A 6 kg battery lies on the floor of a robot's steel hull. A strap holds it down and sideways. This part must stop it sliding lengthways.

- Datum: the battery's centre, on the hull floor; x lengthways, y across.
- Battery: 180 mm in x, 250 mm in y, 110 mm high.
- It rests on two foam pads, each 40 mm in x and 230 mm in y, at x = ±60. They are 2.8 mm thick when pressed.
- The strap's upright legs have their inner faces at y = ±126.
- A drain valve 9.2 mm across stands in the floor at x = 101, y = 0.
- The floor is flat 2.5 mm mild steel.
- Jolts of twice the battery's weight, about 120 N, in either direction along x.
- Closed hull, with some condensation.
- 200 made each year.

Only the x direction needs holding, so two upright lips are enough and the other two sides stay open. The tray is 1.5 mm mild steel, laser cut, folded twice and welded to the floor.

The lips stand 182 mm apart inside, 1 mm clear of the battery at each end. They are 28 mm high. The battery's underside lies 4.3 mm up on its pads, so the lips catch almost 24 mm of it. A jolt of 120 N at the top of a lip bends 240 mm of sheet to about 35 MPa.

The tray is 240 mm long across the hull. That carries the full 230 mm of the pads and leaves 6 mm to each strap leg. Its outside width of 185 mm ends about 4 mm short of the drain valve.

The model, in CadQuery:

```python
"""Battery tray."""

import cadquery as cq

BATTERY = (180, 250, 110)
BATTERY_PLAY = 1
TRAY_T = 1.5
TRAY_H = 28
TRAY_L = 240

half = BATTERY[0] / 2 + BATTERY_PLAY + TRAY_T
inside = (
    cq.Workplane("XY", origin=(0, 0, TRAY_T))
    .box(2 * (half - TRAY_T), TRAY_L, TRAY_H - TRAY_T, centered=(True, True, False))
    .edges("|Y and <Z")
    .fillet(TRAY_T)
)
tray = (
    cq.Workplane("XY")
    .box(2 * half, TRAY_L, TRAY_H, centered=(True, True, False))
    .edges("|Y and <Z")
    .fillet(2 * TRAY_T)
    .cut(inside)
)

result = tray
```
